- Holds one gearmotor and its overhung wheel on the underside of a robot's deck.
- Datum: gearhead face z = 0, shaft along +z, y up.
- Gearhead: 36 mm body, 22 mm pilot 2.5 high, four M3 threads on a 28 mm circle at 45°.
- Deck underside: y = -24.7, its edge at z = -4.5. M4 screws at x ±15, z -11.5 and -29.5.
- The turning hub begins at z = 7.5; screw heads on the gearhead are 3 mm high.
- Another deck lies at y = 37.2, and some of these drives tilt 8° toward it, about an axis along x at y = -2, z = -119.5. The bracket's top is the stop for this tilt.
- Wheel: centre at z = 57.9, radius 50. It pushes up with 54 N, at a point that wanders ±14 mm along the shaft, and sideways with 26 N at the floor. Bumps reach 3 g.
- 1,600 a year.

The wheel tries to fold the bracket about its bend, so thickness decides. The worst moment, at the deck's edge, is 54 x 76 + 26 x 24, about 4,730 N mm. A section of 40 x 3.42 mm has 78 mm³, which gives 61 MPa. Three times that is still below the typical yield of 5052-H32, about 195 MPa, but above the guaranteed minimum of about 160, so it needs a bump test.

It cannot be much thicker: 3.42 mm plus a 3 mm screw head leaves 1.1 mm to the hub.

I laser-cut the blank, bend it once at 4.3 mm inside radius, and drill the screw holes. 5052 takes this bend, where harder 6061-T6 may crack. The foot goes under the deck, so the wheel's load presses it against the sheet near the deck's edge, and the inner pair of screws stops it from tipping. The round top follows the motor. It stands 20 mm above the shaft, which leaves 0.3 mm to the upper deck at 8° of tilt; just beyond that it meets the deck and stops the drive.

CAD program (OpenSCAD, mm):

```openscad
// Motor bracket. The gearhead's face lies on z = 0 and its shaft on the z axis; the foot reaches under the deck.

$fn = 96;
eps = 0.01;

M4_CLEAR = 4.5;
AXLE_Z = 50;
BOTTOM_Z = 25.3;
BRACKET_T = 3.42;
BRACKET_BEND_R = 4.3;
BRACKET_W = 40;
BRACKET_FOOT_L = 37;
BRACKET_BEND_Y = BOTTOM_Z + BRACKET_BEND_R - AXLE_Z;
MOTOR_FACE_Y = 119.5;
BRACKET_SCREW_DX = 30;
BRACKET_SCREW_Y = [90, 108];
PILOT_D = 22;
FACE_PCD = 28;
FACE_HOLE_D = 3.2;
FOOT_CORNER_R = 4;

module bracket_upright() {
    difference() {
        union() {
            circle(d = BRACKET_W);
            translate([-BRACKET_W / 2, BRACKET_BEND_Y])
                square([BRACKET_W, -BRACKET_BEND_Y]);
        }
        circle(d = PILOT_D + 0.3);
    }
}

// A quarter ring about the bend's axis, with short legs into the upright and the foot.
module bracket_bend() {
    outer_r = BRACKET_BEND_R + BRACKET_T;
    intersection() {
        difference() {
            circle(outer_r);
            circle(BRACKET_BEND_R);
        }
        translate([-outer_r, 0])
            square(outer_r);
    }
    translate([-eps, BRACKET_BEND_R])
        square([2 * eps, BRACKET_T]);
    translate([-outer_r, -eps])
        square([BRACKET_T, 2 * eps]);
}

// y = 0 lies under the gearhead's face.
module bracket_foot() {
    hull() {
        translate([-BRACKET_W / 2, -BRACKET_FOOT_L + FOOT_CORNER_R])
            square([BRACKET_W, BRACKET_FOOT_L - BRACKET_BEND_R - FOOT_CORNER_R]);
        for (i = [-1, 1])
            translate([i * (BRACKET_W / 2 - FOOT_CORNER_R), -BRACKET_FOOT_L + FOOT_CORNER_R])
                circle(FOOT_CORNER_R);
    }
}

module face_holes() {
    for (a = [45 : 90 : 315])
        rotate([0, 0, a])
            translate([FACE_PCD / 2, 0, -eps])
                cylinder(h = BRACKET_T + 2 * eps, d = FACE_HOLE_D);
}

module foot_holes() {
    for (i = [-1, 1], y = BRACKET_SCREW_Y)
        translate([i * BRACKET_SCREW_DX / 2, BOTTOM_Z - BRACKET_T - AXLE_Z - eps, y - MOTOR_FACE_Y])
            rotate([-90, 0, 0])
                cylinder(h = BRACKET_T + 2 * eps, d = M4_CLEAR);
}

difference() {
    union() {
        linear_extrude(BRACKET_T)
            bracket_upright();
        translate([0, BRACKET_BEND_Y, -BRACKET_BEND_R])
            rotate([90, 0, 90])
                linear_extrude(BRACKET_W, center = true)
                    bracket_bend();
        translate([0, BOTTOM_Z - AXLE_Z, 0])
            rotate([90, 0, 0])
                linear_extrude(BRACKET_T)
                    bracket_foot();
    }
    face_holes();
    foot_holes();
}
```
